- Body of a spring gauge that hangs in a racquet string and shows its pull, up to 400 N.
- Datum: the end where an 8 mm rod comes out. The rod's rings are read against this end's edge.
- Spring: 18 mm outside, 88 mm long as fitted, 13.5 N/mm, already compressed by 2 mm. It pushes between this end and a 20 mm washer on the rod.
- The washer moves up to 28 mm toward the datum at 400 N; the spring must be spared if someone pulls harder.
- Behind the spring, the washer, its nut and the rod's tip need 8 mm.
- A plug closes the far end with an M24 x 1.5 thread; it reaches 19 mm in and has a 28 mm flange.
- Handled often, indoors; 1,000 a year.

Because it hangs in the string, the gauge should be light: aluminium 6061, anodised for handling. It is 28 mm across, level with the plug's flange, and all its steps are drilled from the open end.

The closed end is 4 mm thick with an 8.2 mm hole that guides the rod. Adding the 88 mm spring, 8 mm for washer, nut and tip and 19 mm for the plug gives a length of 119 mm.

The bore is 18.5 mm round the spring, which keeps it from buckling, and opens to 22.5 mm for the washer. The step between them lies 29 mm ahead of the washer's rest position. The washer lands on it at (29 + 2) x 13.5 = 418 N, just past full scale, so a harder pull goes into the barrel and not the spring.

At the thread 2 mm of wall is left, or 163 mm², so 400 N gives only 2.5 MPa. The thread's bore runs 3 mm deeper than the plug.

The model, in OpenSCAD:

```openscad
// Barrel.

$fn = 96;

BARREL_D = 28;
BARREL_L = 119;
ROD_D = 8;
BARREL_END = 4;
GAUGE_FITTED = 88;
GAUGE_STROKE = 29;
PLUG_DEPTH = 19;

GAUGE_Z = BARREL_END + GAUGE_FITTED;

CHAMFER = 0.8;
eps = 0.01;

// Bore of diameter d, sunk from the top of the barrel
module bore(d, depth) {
    translate([0, 0, BARREL_L - depth])
        cylinder(d = d, h = depth + eps);
}

difference() {
    rotate_extrude()
        polygon([
            [0, 0],
            [BARREL_D / 2 - CHAMFER, 0],
            [BARREL_D / 2, CHAMFER],
            [BARREL_D / 2, BARREL_L],
            [0, BARREL_L]
        ]);

    bore(ROD_D + 0.2, BARREL_L + eps);
    bore(18.5, BARREL_L - BARREL_END);
    bore(22.5, BARREL_L - (GAUGE_Z - GAUGE_STROKE));
    bore(24, PLUG_DEPTH + 3);  // M24 x 1.5
}
```
